Please design the back panel of an open carrier for wafer frames. It ties the two side walls together at the rear and keeps the body from racking; the frames don't touch it.

Datum: the plane of the walls' rear edges, the centreline, and heights above the seat. Four M3 threaded standoffs point inward from the walls. Their end faces are 363 mm apart, 5.5 mm ahead of the datum plane, at heights 45 and 145. The frames' rear edges come to 2.5 mm ahead of the plane, so the panel's main face has to stay behind it. The walls' ribs are 366 mm apart. A bottom bar joins the walls just ahead of the panel, from height 15 to 23, its rear edge on the datum plane. A cover slides in over the panel at height 162.5, and the elevator needs everything above 13. Up to 10 mm may stick out behind. Wet cleaning, anodising line available, 600 a year.

The standoffs face sideways while the panel faces rearward, so the natural part is one sheet with two bent flanges. I choose 1.9 mm aluminium, laser-cut, bent, then drilled and anodised. It's 6061 in the T4 temper, because a 2 mm inside radius is tight for T6.

The main face is 353 × 148 mm and starts on the datum plane, clear of the frames. Centred at height 88, it runs from 14 to 162, between the elevator's limit and the cover.

The flanges are 363 mm over their outer faces, to meet the standoffs, and reach 12.1 mm forward. They're 122 mm high, shorter than the panel, so they start at height 27, 4 mm above the bottom bar. Above and below them the panel is narrow enough to end just short of the bend, so the bend needs no relief notches.

The 3.4 mm holes are drilled after bending, which keeps the bend's error out of their position. A 35 × 125 mm window is cut in the middle.

CAD program (FreeCAD, mm):

```python
"""Rear plate. Origin: the middle of the inner face."""

import FreeCAD as App
import Part
from FreeCAD import Vector

DEPTH = 386
BACK = DEPTH / 2
ROOT_SPAN = 383
M3_CLEAR = 3.4
REAR_W, REAR_H, REAR_T, REAR_Z, REAR_R = 353, 148, 1.9, 88, 3
FLANGE_H, FLANGE_L, FLANGE_R = 122, 14, 2
WINDOW_W, WINDOW_H, WINDOW_R = 35, 125, 5
REAR_SCREW_Y, SMALL_SCREW_ZS = 187.5, (45, 145)
STANDOFF_L = 10
FLANGE_SPAN = ROOT_SPAN - 2 * STANDOFF_L


def rounded_sheet(w, h, r):
    """A sheet as thick as the plate, with rounded corners."""
    box = Part.makeBox(w, REAR_T, h, Vector(-w / 2, 0, -h / 2))
    return box.makeFillet(r, [e for e in box.Edges if e.BoundBox.YLength > REAR_T / 2])


def bend_block(span, top, r):
    """A block as long as the flanges, with its two upright edges at y = top rounded."""
    box = Part.makeBox(span, FLANGE_L, FLANGE_H, Vector(-span / 2, top - FLANGE_L, -FLANGE_H / 2))
    edges = [e for e in box.Edges
             if e.BoundBox.ZLength > FLANGE_H / 2 and e.CenterOfMass.y > top - FLANGE_L / 2]
    return box.makeFillet(r, edges)


# the band that is bent forward into two flanges
band = bend_block(FLANGE_SPAN, REAR_T, FLANGE_R + REAR_T).cut(
    bend_block(FLANGE_SPAN - 2 * REAR_T, 0, FLANGE_R))

plate = band.fuse(rounded_sheet(REAR_W, REAR_H, REAR_R)).removeSplitter()
plate = plate.cut(rounded_sheet(WINDOW_W, WINDOW_H, WINDOW_R))

for z in SMALL_SCREW_ZS:
    start = Vector(-FLANGE_SPAN / 2 - 1, REAR_SCREW_Y - BACK, z - REAR_Z)
    plate = plate.cut(Part.makeCylinder(M3_CLEAR / 2, FLANGE_SPAN + 2, start, Vector(1, 0, 0)))

result = plate.removeSplitter()
Part.show(result)
```
